A small indoor servo needs 60,000 gear-side covers a year, 40 × 20 mm and 12.6 mm high, to close its gear room and carry the upper ends of its shafts. Measured from the output axis (10 mm from one end) and the seam, it holds a 10 × 3 mm bearing at z 10 to 13 with up to 190 N on it and a 6 mm shaft passing out, a 4 mm pin bush at x 10.75 from z 9.6 to 11.8 with about 200 N, and a 2 mm pin at x 19.75 ending at z 11.5, while a 17.1 mm gear turns about the output axis from z 2.3 to 6.3, a 14.5 mm wheel about x 10.75 up to z 9.5, and a 5.1 mm pinion on the 2 mm pin up to z 9.7. It fits over a locating lip on the body below; a bracket lies flat on its outer face, held by 2 mm screws reaching 4.1 mm in, through any of its four holes at (20 ± 7, 0) and (20, ±7), and covers two of the four case screws, whose heads are 3.8 mm wide and 1.6 mm high, at x -7.6 and 27.6, y ±7.6.

The bearing reaches 0.4 mm beyond the cover's outer face, so a 13.6 mm boss stands 1.8 mm out to enclose it. Inside, a second boss completes the seat. Eight crush ribs grip the outer ring, and a 9 mm relief keeps the inner ring free to turn.

PA6-GF30 is moulded in one piece, with 1.2 mm walls and a 1.5 mm end wall. A rib ties the bearing's boss to both pin bosses, since the tooth forces act between them.

Corner notches 2 mm deep sink the case screws' heads 0.4 mm below the face, and the bracket lies flat over them. Backing inside keeps material under each notch.

The bracket offers four screw places, but the one at x 13 would put its boss into the turning wheel. Three bosses are used, at (27, 0) and (20, ±7), each joined to the nearest wall, with holes 4.7 mm deep.

CAD program (CadQuery, mm):

```python
"""Gear cover."""

from math import copysign, cos, pi, radians, sin, tan
import cadquery as cq

CASE_L, CASE_W, AXIS_TO_END = 40, 20, 10
COVER_H = 12.6
CORNER_R, SEAM_BREAK = 1.2, 0.15
BEVEL_H, BEVEL_W = 1.3, 0.8  # round each cover's face: along the shaft, across it
WALL, END_WALL, DRAFT, NOOK_R, FLOOR_R = 1.2, 1.5, 0.6, 0.6, 0.4
CASE_MID = CASE_L / 2 - AXIS_TO_END
CEILING = COVER_H - END_WALL
SCREW_INSET, NOTCH_R, NOTCH_DEPTH = 2.4, 2.1, 2.0
SCREW_DX, SCREW_DY = CASE_L / 2 - SCREW_INSET, CASE_W / 2 - SCREW_INSET
CASE_SCREWS = [(CASE_MID + i * SCREW_DX, j * SCREW_DY) for i in (-1, 1) for j in (-1, 1)]
COLUMN_R = 2.0
PILOT_2 = 1.6
MOUTH = 0.3
CHANNEL_D = 2.5
CORE_DRAFT = 0.5
BOSS_D, BOSS_H, SHAFT_HOLE = 13.6, 1.8, 6.6
STAGES = [(0.3, 8, 43), (0.3, 11, 49), (0.4, 10, 35), (0.5, 10, 33)]  # module, pinion teeth and wheel teeth of each gear stage
CENTRES = [m * (p + w) / 2 for m, p, w in STAGES]
CENTRE_PIN_X = CENTRES[3]
FAR_PIN_X = CENTRE_PIN_X + CENTRES[2]
PIN_D = 2
PIN_SEAT = 2.01
FLOAT = 0.1
PINION_Z = {0: (-1.9, 0.1), 1: (-0.95, 2.2), 2: (4.25, 9.7), 3: (2.3, 9.5)}  # 0 is the motor's
BUSH_L = 2.2
BUSH_SEAT = 4.0
PIN_BOSS_D = 6.6
UPPER_BUSH_Z = PINION_Z[3][1] + FLOAT
COVER_BOSS_Z = PINION_Z[2][1] + FLOAT
POCKET_TOP = UPPER_BUSH_Z + BUSH_L
BEARING_D = 10
BEARING_W = 3
UPPER_BEARING_Z = 10.0
RELIEF_D = 9.0
RELIEF_H = 0.3
SEAT_D = 10.1
SEAT_BOSS_D = 13
CRUSH_RIBS, CRUSH_D, CRUSH_TIGHT = 8, 0.8, 0.1  # ribs that take up a moulded seat's scatter
DISC_PCD = 14
DISC_HOLES = [(DISC_PCD / 2 * cos(k * pi / 2), DISC_PCD / 2 * sin(k * pi / 2)) for k in range(4)]
SHORT_LEG_X = 20
ROUND_LEG_HOLES = [(SHORT_LEG_X + x, y) for x, y in DISC_HOLES]
ROUND_LEG_SCREWS = [p for p in ROUND_LEG_HOLES if p[0] > SHORT_LEG_X - 1]  # the 14.5 mm wheel lies behind the fourth hole


def level(z, x=0):
    return cq.Workplane("XY", origin=(x, 0, z))


def case_outline(inset=0.0):
    return cq.Sketch().rect(CASE_L - 2 * inset, CASE_W - 2 * inset).vertices().fillet(CORNER_R - inset).reset()


def corners(r, reach):
    """The case's four corners, each rounded by r about its screw and running reach past it."""
    return (
        cq.Sketch()
        .rarray(2 * SCREW_DX + reach - r, 2 * SCREW_DY + reach - r, 2, 2)
        .rect(reach + r, reach + r)
        .reset()
        .vertices(cq.selectors.BoxSelector((-SCREW_DX, -SCREW_DY, -1), (SCREW_DX, SCREW_DY, 1)))
        .fillet(r)
        .reset()
    )


def room(inset=0.0):
    """What lies inside the walls and the screw columns."""
    half_l, half_w = CASE_L / 2 - WALL - inset, CASE_W / 2 - WALL - inset
    x, y = SCREW_DX - COLUMN_R - inset, SCREW_DY - COLUMN_R - inset
    points = [
        (half_l, -y), (half_l, y), (x, y), (x, half_w), (-x, half_w), (-x, y),
        (-half_l, y), (-half_l, -y), (-x, -y), (-x, -half_w), (x, -half_w), (x, -y),
        (half_l, -y),
    ]
    return (
        cq.Sketch()
        .polygon(points)
        .vertices(cq.selectors.BoxSelector((-x - 0.1, -y - 0.1, -1), (x + 0.1, y + 0.1, 1)))
        .fillet(COLUMN_R + inset)
        .reset()
        .vertices("<X or >X or <Y or >Y")
        .fillet(max(NOOK_R - inset, 0.2))
        .reset()
    )


def hollow(depth):
    """The room from its mouth at z = 0 to its floor, drafted, with the floor's edge rounded."""
    floor = room(depth * tan(radians(DRAFT))).moved(cq.Location((0, 0, depth)))
    return level(0, CASE_MID).placeSketch(room(), floor).loft(ruled=True).faces(">Z").edges().fillet(FLOOR_R)


def lugs(places, r, web, z, height):
    """Screw bosses hanging from z, each joined to the nearest wall by a web of that width."""
    bosses = circles(places, 2 * r, z).extrude(-height, taper=1)
    for x, y in places:
        if abs(y) < 1:
            toward, reach = (1, 0, 0), CASE_L - AXIS_TO_END - x
        else:
            toward, reach = (0, copysign(1, y), 0), CASE_W / 2 - abs(y)
        bosses = bosses.union(
            cq.Workplane(cq.Plane((x, y, z), toward, (0, 0, 1)))
            .rect(reach - WALL / 2, web, centered=(False, True))
            .extrude(-height, taper=1)
        )
    return bosses


def circles(places, d, z):
    return level(z).pushPoints(places).circle(d / 2)


def bearing_seat():
    ribs = (
        level(UPPER_BEARING_Z)
        .polarArray((BEARING_D - CRUSH_TIGHT + CRUSH_D) / 2, 180 / CRUSH_RIBS, 360, CRUSH_RIBS)
        .circle(CRUSH_D / 2)
        .extrude(BEARING_W)
    )
    return level(UPPER_BEARING_Z).circle(SEAT_D / 2).extrude(BEARING_W).cut(ribs)


def pilot(z, depth):
    """A hole for the 2 mm thread-forming screws, running down from a lead-in at z, drafted about its middle."""
    taper = depth * tan(radians(CORE_DRAFT))
    section = [(0, z), (PILOT_2 + 2 * MOUTH, z), (PILOT_2 + taper, z - MOUTH), (PILOT_2 - taper, z - depth), (0, z - depth)]
    return cq.Workplane("XZ").polyline([(d / 2, h) for d, h in section]).close().revolve(360, (0, 0, 0), (0, 1, 0))


AXIS = [(0, 0)]
CENTRE_PIN = [(CENTRE_PIN_X, 0)]
FAR_PIN = [(FAR_PIN_X, 0)]


def gear_cover_outside():
    """The gear cover as one solid, before it is hollowed."""
    lean = tan(radians(DRAFT))
    sections = [  # height and inset of the outline
        (0, SEAM_BREAK),
        (SEAM_BREAK, SEAM_BREAK * lean),
        (COVER_H - BEVEL_H, (COVER_H - BEVEL_H) * lean),
        (COVER_H, COVER_H * lean + BEVEL_W),
    ]
    outlines = [case_outline(inset).moved(cq.Location((0, 0, z))) for z, inset in sections]
    boss = circles(AXIS, BOSS_D, COVER_H).extrude(BOSS_H, taper=2).faces(">Z").edges().fillet(0.4)
    return level(0, CASE_MID).placeSketch(*outlines).loft(ruled=True).union(boss)


bearing_top = UPPER_BEARING_Z + BEARING_W
cover = gear_cover_outside().cut(hollow(CEILING))

# Backing under the screw notches
backing = (
    level(COVER_H - NOTCH_DEPTH - WALL, CASE_MID)
    .placeSketch(corners(NOTCH_R + WALL, SCREW_INSET - WALL / 2))
    .extrude(NOTCH_DEPTH + WALL - END_WALL)
)
notches = (
    level(COVER_H, CASE_MID)
    .placeSketch(corners(NOTCH_R + NOTCH_DEPTH * tan(radians(2)), 2 * SCREW_INSET))
    .extrude(-NOTCH_DEPTH, taper=2)
)
cover = (
    cover.union(backing)
    .cut(notches)
    .cut(circles(CASE_SCREWS, CHANNEL_D, 0).extrude(COVER_H, taper=CORE_DRAFT))
)

# Bearing seat and pin bosses on a rib
cover = (
    cover.union(circles(AXIS, SEAT_BOSS_D, CEILING).extrude(UPPER_BEARING_Z - CEILING, taper=2))
    .union(circles(CENTRE_PIN, PIN_BOSS_D, CEILING).extrude(COVER_BOSS_Z - CEILING, taper=2))
    .union(circles(FAR_PIN, PIN_D + 2.8, CEILING).extrude(COVER_BOSS_Z - CEILING, taper=2))
    .union(level(CEILING).rect(FAR_PIN_X, 1.0, centered=(False, True)).extrude(-0.8, taper=2))
    .cut(bearing_seat())
    .cut(circles(AXIS, BEARING_D + 0.6, UPPER_BEARING_Z).extrude(0.4, taper=45))
    .cut(circles(AXIS, RELIEF_D, bearing_top).extrude(RELIEF_H))
    .cut(circles(AXIS, SHAFT_HOLE, bearing_top).extrude(BOSS_H))
    .cut(circles(CENTRE_PIN, BUSH_SEAT, UPPER_BUSH_Z).extrude(BUSH_L))
    .cut(circles(FAR_PIN, PIN_SEAT, COVER_BOSS_Z).extrude(POCKET_TOP - COVER_BOSS_Z))
)
for place, d in ((CENTRE_PIN, BUSH_SEAT), (FAR_PIN, PIN_SEAT)):
    cover = cover.cut(circles(place, d + 0.6, COVER_BOSS_Z).extrude(0.35, taper=45))

# Bosses for the bracket's screws
cover = cover.union(lugs(ROUND_LEG_SCREWS, COLUMN_R, COLUMN_R, CEILING, 4.1))
for x, y in ROUND_LEG_SCREWS:
    cover = cover.cut(pilot(COVER_H, 4.7).translate((x, y, 0)))

result = cover
```
